A welding robot stands on a low steel floor frame, and each end of that frame needs a cross member. It joins two side rails, 75 mm high, whose inner faces stand 700 mm apart, and it closes the frame flush with their ends, 3 mm caps included. A 2 mm deck sheet stops 50 mm short of those ends and is stitch-welded to the member's inner face, 50 to 52 mm above the side rails' underside. A fitter may step on it anywhere with 1 kN. The frame is welded all round and painted, and stands in a workshop with spatter and grinding dust. 600 are needed a year.

The member has to fill 50 mm between deck and frame end, stand as high as the side rails and carry 1 kN in mid-span. Stock box tube in S235, 50 x 75 with a 3 mm wall, does all three with two saw cuts, and it welds well.

Length is 700 mm, the distance between the side rails. With 1 kN in the middle the moment is 1,000 × 700 / 4 = 175 N m. The section there, less its hole, has a modulus of about 12,900 mm³, so the stress is about 14 MPa. Stiffness and weldability matter more than strength.

Welding shuts both ends, and the trapped air would then expand and blow through the last of the seam. A 6 mm hole in the middle of the underside lets it out, where it can't be seen and water doesn't stand in it.

The part in FreeCAD (millimetres):

```python
"""End rail, its length along x and z up. The origin is the middle of the tube, 37.5 mm above the side rails' underside."""

import FreeCAD as App
import Part
from FreeCAD import Vector

PLATFORM_W = 800
RAIL_W, RAIL_H, TUBE_WALL = 50, 75, 3
INNER_W = PLATFORM_W - 2 * RAIL_W
VENT_D = 6


def rounded_bar(length, w, h, r):
    """A bar along x, centred on the origin, with its four long edges rounded."""
    bar = Part.makeBox(length, w, h, Vector(-length / 2, -w / 2, -h / 2))
    return bar.makeFillet(r, [e for e in bar.Edges if e.BoundBox.XLength > length / 2])


def vent(h):
    return Part.makeCylinder(VENT_D / 2, TUBE_WALL + 1, Vector(0, 0, -h / 2))


w = RAIL_W
h = RAIL_H
length = INNER_W

box = rounded_bar(length, w, h, 2 * TUBE_WALL)
box = box.cut(rounded_bar(length, w - 2 * TUBE_WALL, h - 2 * TUBE_WALL, TUBE_WALL))
box = box.cut(vent(h))

result = box
Part.show(result)
```
